- Carries one bearing of a camera cage's tilt axis, at the foot of a flat hanger.
- Datum: the tilt axis is z; z = 0 is the face that the bearing's flange rests on, with the housing towards +z.
- Bearing: 3 × 7 × 3, with a flange 8.1 mm across and 0.8 mm thick outside the housing. The 3 mm pin ends at z = 2.2 and turns with the inner ring.
- Hanger: a tab 2 mm thick and 6.5 mm wide crosses the axis at z = 7.2. Its back lies 1 mm to one side of the axis, and it has two 2.2 mm holes, 2.5 mm either side of the axis. M2 screws reach 6 mm beyond the tab.
- The hanger's crossbar runs 7.3 mm from the axis.
- Load: 22 N in a hard landing.
- 600 are needed each year.

The bearing seat has to be round and square to its face, so the housing is turned from 6061 bar and the notch milled afterwards. A 13 mm diameter clears the hanger's crossbar by 0.8 mm.

The seat is 6.99 mm across for a light press and 2.4 mm deep, a little more than the 2.2 mm of bearing behind the flange. A 5.6 mm relief behind it goes on to 3 mm, so the inner ring and the pin's end turn free.

The notch is 6.7 mm wide and its floor lies 1 mm off the axis, where the tab's back comes. With 0.1 mm on each side, the notch still lets the housing turn about 1° on the tab, and a ball bearing bears only some 0.1°. So the housing goes on its bearing and pin first, and lines up on them before the screws clamp it. The holes are tapped right through. Behind the floor there are 7 mm of metal at the screws, so their 6 mm stays inside. The outer end is rounded by 2 mm.

The model, in FreeCAD:

```python
"""Tilt housing. The fitting at a hanger's foot, along z from its bearing end; its notch, on +y, takes the hanger's tab."""

import FreeCAD as App
import Part
from FreeCAD import Vector

YOKE_BACK = -3
HANGER_T = 2
HANGER_BACK = YOKE_BACK + HANGER_T
STRUT_IN = 44.5
TAB_X = 52.5
TAB_W = 6.5
TAB_PLAY = 0.2
TAB_SCREWS = 5
PIVOT_BEARING = (7, 3, 8.1, 0.8)
PIVOT_SEAT = PIVOT_BEARING[0] - 0.01  # N7
HOUSING_D, HOUSING_END, HOUSING_ROUND = 13, 65, 2
HOUSING_X = STRUT_IN + PIVOT_BEARING[3]
HOUSING_SEAT, HOUSING_RELIEF = 2.4, (5.6, 3)


def round_body(profile):
    """A solid of revolution about z through (radius, z) points."""
    points = [Vector(x, 0, z) for x, z in profile]
    face = Part.Face(Part.makePolygon(points + points[:1]))
    return face.revolve(Vector(0, 0, 0), Vector(0, 0, 1), 360)


length, r, seat = HOUSING_END - HOUSING_X, HOUSING_D / 2, HOUSING_SEAT
part = round_body([(PIVOT_SEAT / 2 + 0.2, 0), (r - 0.3, 0), (r, 0.3), (r, length), (0, length), (0, HOUSING_RELIEF[1]), (HOUSING_RELIEF[0] / 2, HOUSING_RELIEF[1]),
                   (HOUSING_RELIEF[0] / 2, seat), (PIVOT_SEAT / 2, seat), (PIVOT_SEAT / 2, 0.2)])
part = part.makeFillet(HOUSING_ROUND, [e for e in part.Edges if e.BoundBox.ZMin > length - 0.01 and e.Length > HOUSING_D])

notch_w = TAB_W + TAB_PLAY
notch = Part.makeBox(2 * HOUSING_D, HOUSING_D, notch_w, Vector(-HOUSING_D, -HANGER_BACK, TAB_X - HOUSING_X - notch_w / 2))
screws = [Part.makeCylinder(1, 2 * HOUSING_D, Vector(side * TAB_SCREWS / 2, -HOUSING_D, TAB_X - HOUSING_X), Vector(0, 1, 0)) for side in (-1, 1)]
part = part.cut(notch)
for screw in screws:
    part = part.cut(screw)

result = part.removeSplitter()
Part.show(result)
```
